Inside a robot's wrist a small gear and its motor share one axis. This part sits between them: it holds the gear's fixed ring and carries the front bearing of the rotor.

Measured along the axis from the front of the output bearing:

- gear ring: 30 mm outside, rear face at 23.5, four M2 clearance holes on 26 mm; the threads are in the housing ahead of it
- rotor bearing: 4 x 9 x 4 mm, from 24.3 to 28.3; the rotor may push it forward
- motor winding: starts at 27, 17 mm inside diameter
- surrounding bore: 33 mm, as far as 26.8, where it steps down to 25 mm for the motor

The gear's peak torque is 3.5 N m. Rotor and gear ring must run on one centre. Twenty a year.

Length is short here: the bearing ends 1.3 mm behind the start of the winding. So the bearing sits in a 13 mm boss that reaches into the winding's 17 mm opening, with 2 mm to spare all round.

The part is turned from 6061-T6. A rim 2 mm deep fits over the gear ring's 30 mm outside, and the bearing seat lies on the same centre. The outside is 32.8 mm, 0.1 mm clear of the bore on each side, so that bore does not fight the rim for the centring.

The plate is 3 mm thick and ends 0.3 mm short of the step in the bore and 0.5 mm short of the winding. Screw heads would not fit in those gaps, so the four M2 screws are countersunk; they clamp plate and gear ring together. A lip with a 7 mm bore stands in front of the bearing's outer ring and takes the rotor's forward push.

CAD program (FreeCAD, mm):

```python
"""Motor plate. It holds J7's spline and front bearing"""

import math
import FreeCAD as App
import Part
from FreeCAD import Vector

CLEAR = {1.6: 1.8, 2: 2.4, 2.5: 2.9, 3: 3.4, 4: 4.5, 5: 5.5, 6: 6.6}
SUNK = 2.24  # ISO 10642 head, in diameters
RING_GRIP = 0.01
LEAD = 0.3  # lead-in chamfers

# crossed roller bearing CRBT155, 15 x 26 x 5
ROLLER_15_WIDTH = 5

# BEARING 684
BALL_684_D = 9
BALL_684_WIDTH = 4
BALL_684_SEAT = BALL_684_D - RING_GRIP

# J7's strain wave set
GEAR_J7_LENGTH = 17
GEAR_J7_SPLINE_D = 30
GEAR_J7_SPLINE_PCD = 26
GEAR_J7_SCREW = 2
GEAR_J7_SCREWS = 4

HUB_FLANGE = 1.5
NOSE_SPIGOT = 33
J7_CUP = ROLLER_15_WIDTH + HUB_FLANGE
J7_GEAR_END = J7_CUP + GEAR_J7_LENGTH
J7_PLATE = 3
J7_BALL = J7_GEAR_END + 0.8
J7_LIP = 7


def corners(profile):
    """A turned section (diameter, z, and a chamfer if the corner has one) as points on the XZ plane."""
    points, out = [Vector(p[0] / 2, 0, p[1]) for p in profile], []
    for k, (point, given) in enumerate(zip(points, profile)):
        if len(given) > 2:
            for other in (points[k - 1], points[(k + 1) % len(points)]):
                out.append(point + (other - point).normalize() * given[2])
        else:
            out.append(point)
    return out


def turned(profile):
    points = corners(profile)
    section = Part.Face(Part.makePolygon(points + points[:1]))
    return section.revolve(Vector(0, 0, 0), Vector(0, 0, 1), 360)


def circle(pcd, count, start=0):
    angles = [math.radians(start + 360 * k / count) for k in range(count)]
    return [(pcd / 2 * math.cos(a), pcd / 2 * math.sin(a)) for a in angles]


def countersunk(points, z, m, through):
    """Cutters for countersunk screws, down from the face at z."""
    sink = (SUNK - 1) * m / 2
    cutters = []
    for x, y in points:
        cutters.append(Part.makeCylinder(CLEAR[m] / 2, through, Vector(x, y, z - through)))
        cutters.append(Part.makeCone(m / 2, SUNK * m / 2, sink, Vector(x, y, z - sink)))
    return cutters


def motor_plate_section():
    d, back = GEAR_J7_SPLINE_D, J7_GEAR_END + J7_PLATE
    end = J7_BALL + BALL_684_WIDTH
    return [
        (d, J7_GEAR_END - 2, LEAD),
        (NOSE_SPIGOT - 0.2, J7_GEAR_END - 2),
        (NOSE_SPIGOT - 0.2, back, LEAD),
        (BALL_684_D + 4, back),
        (BALL_684_D + 4, end),
        (BALL_684_SEAT, end, LEAD),
        (BALL_684_SEAT, J7_BALL),
        (J7_LIP, J7_BALL),
        (J7_LIP, J7_GEAR_END),
        (d, J7_GEAR_END),
    ]


spline_points = circle(GEAR_J7_SPLINE_PCD, GEAR_J7_SCREWS, 180 / GEAR_J7_SCREWS)

plate = turned(motor_plate_section())
for cutter in countersunk(spline_points, J7_GEAR_END + J7_PLATE, GEAR_J7_SCREW, J7_PLATE):
    plate = plate.cut(cutter)

result = plate.removeSplitter()
Part.show(result)
```
